On each side of a walking exoskeleton a hard, round plastic cap faces the wearer's hip. Design the cushion between them.

The cap is 100 mm across, with its edge rounded at 8 mm radius toward the wearer. Two sunk M3 screws hold it on, 38 mm from its centre and 100° apart. They must stay reachable with the cushion in place, because the hip's encoder sits behind the cap. The caps of both sides face each other 410 mm apart, and at least 390 mm has to stay free for clothed hips.

The cushion takes leaning and knocks but none of the drive's torque. It rubs on clothing at every stride and gets wet with rain and sweat. Two per suit make 40 a year.

Of the 410 mm between the caps, 390 must stay free, so each side may take 10 mm at most. I use 5 mm of foam, which leaves 400 and still softens a knock.

The cap's rounded edge takes 8 mm off its radius, so its flat face is 84 mm across. The pad is a disc of exactly that size. It lies flat on the glue all over, and no edge hangs free to be peeled off by clothing.

The two cap screws lie near the rim. Holes of 12 mm over them break out through the edge as open notches, wide enough for the key and the screw head. The foam comes with a fabric face for the rubbing side. The disc is laser-cut from flat sheet, so it needs no tool.

The part in build123d (millimetres):

```python
"""Hip pad."""

import math
from build123d import *

def polar(r, angle, about=(0, 0)):
    return about[0] + r * math.cos(math.radians(angle)), about[1] + r * math.sin(math.radians(angle))


HIP_CAP_SCREWS = [polar(38, a) for a in (130, 230)]
HIP_PAD = (84, 5)


def facing(origin, normal):
    return Plane(origin, z_dir=normal)


def below(points, z=0):
    return [facing((x, y, z), (0, 0, -1)) for x, y in points]


UP, DOWN = (Align.CENTER, Align.CENTER, Align.MIN), (Align.CENTER, Align.CENTER, Align.MAX)


def drill(mouths, d, depth):
    with Locations(*mouths):
        Cylinder(d / 2, depth, align=DOWN, mode=Mode.SUBTRACT)


with BuildPart() as pad:
    Cylinder(HIP_PAD[0] / 2, HIP_PAD[1], align=UP)
    drill(below(HIP_CAP_SCREWS), 12, HIP_PAD[1])

result = pad.part
```
